A robot base 1,200 x 600 mm has corners rounded to 50 mm. Two of them hold a recessed emergency stop and need an outer skin. Distances back are from the centre of the corner's arc, heights from the floor plate's top.

- The side door's edge is 71 mm back; the end panel's edge is 73.5 mm back. Seams of 1 to 2 mm.
- The skin ends flush with the deck's top at 220 mm.
- M4 threads wait behind it: on the end face 60 mm back at 26 and 182 mm high, on the side face 54 mm back at 26 mm.
- The stop's pocket lies against the skin from behind. Its recess spans the whole arc from 96 to 176 mm high and must be open.
- Knocks from feet and trolleys, coolant splash.
- 100 a year.

This is a visible skin that takes knocks, so it is 1.5 mm DC01 steel, powder coated. It is cut flat by laser and rolled to the 50 mm corner. A press tool would not pay for 100 a year.

The flats run 69 mm along the side and 72.5 mm along the end. That leaves seams of 2 mm at the door, which has to tilt out, and 1 mm at the fixed panel. The lower edge stands 0.5 mm off the floor plate.

The 80 mm window takes out exactly the curved part between its two heights. Its upright edges therefore lie in the flats' ends and stay straight, and the pocket fills it from behind. Bands of 95.5 mm below and 44 mm above still tie the two flats together round the corner. Three 4.5 mm holes take the screws with some play for setting the seams.

CAD program (FreeCAD, mm):

```python
"""Stop corner cover, drawn in its place on the base: the origin is on the ground under the base's middle.
The centre of the corner's arc is at x = 550, y = 250, and the floor plate's top at z = 28."""

import math
import FreeCAD as App
import Part
from FreeCAD import Vector

CLEAR = {2: 2.4, 3: 3.4, 4: 4.5, 5: 5.5, 6: 6.6, 8: 9, 10: 11, 12: 12.5}
HALF_L, HALF_W, CORNER, SKIN = 600, 300, 50, 1.5
ARC_X, ARC_Y = HALF_L - CORNER, HALF_W - CORNER
SEAM = 1
FLOOR_Z, FLOOR_T = 24, 4
DECK_TOP = 248
FLOOR_TOP = FLOOR_Z + FLOOR_T
DOOR_X = 480
PANEL_Y = 177
COVER_END_SCREWS, COVER_SIDE_SCREW = [(190, 54), (190, 210)], (496, 54)
STOP_Z = 164
POCKET_H = 80


def corner_sheet(t, x, y, z):
    """A sheet round a corner of the body: from x on the side to y on the end, between two heights."""
    def point(r, angle):
        a = math.radians(angle)
        return Vector(ARC_X + r * math.cos(a), ARC_Y + r * math.sin(a), z[0])

    outer = [point(CORNER, a) for a in (0, 45, 90)]
    inner = [point(CORNER - t, a) for a in (90, 45, 0)]
    end_out, end_in = Vector(HALF_L, y, z[0]), Vector(HALF_L - t, y, z[0])
    side_out, side_in = Vector(x, HALF_W, z[0]), Vector(x, HALF_W - t, z[0])
    profile = Part.Wire([
        Part.makeLine(end_out, outer[0]),
        Part.Arc(*outer).toShape(),
        Part.makeLine(outer[2], side_out),
        Part.makeLine(side_out, side_in),
        Part.makeLine(side_in, inner[0]),
        Part.Arc(*inner).toShape(),
        Part.makeLine(inner[2], end_in),
        Part.makeLine(end_in, end_out),
    ])
    return Part.Face(profile).extrude(Vector(0, 0, z[1] - z[0]))


cover = corner_sheet(SKIN, DOOR_X + SEAM, PANEL_Y + SEAM / 2, (FLOOR_TOP + 0.5, DECK_TOP))

# Screw holes, each started 1 mm outside the sheet and run 1 mm past it
holes = [Part.makeCylinder(CLEAR[4] / 2, SKIN + 2, Vector(HALF_L + 1, y, z), Vector(-1, 0, 0))
         for y, z in COVER_END_SCREWS]
holes.append(Part.makeCylinder(CLEAR[4] / 2, SKIN + 2,
                               Vector(COVER_SIDE_SCREW[0], HALF_W + 1, COVER_SIDE_SCREW[1]), Vector(0, -1, 0)))
for hole in holes:
    cover = cover.cut(hole)

# Opening for the stop, through the whole of the bend
pocket = Part.makeBox(CORNER + 1, CORNER + 1, POCKET_H, Vector(ARC_X, ARC_Y, STOP_Z - POCKET_H / 2))
cover = cover.cut(pocket)

result = cover
Part.show(result)
```
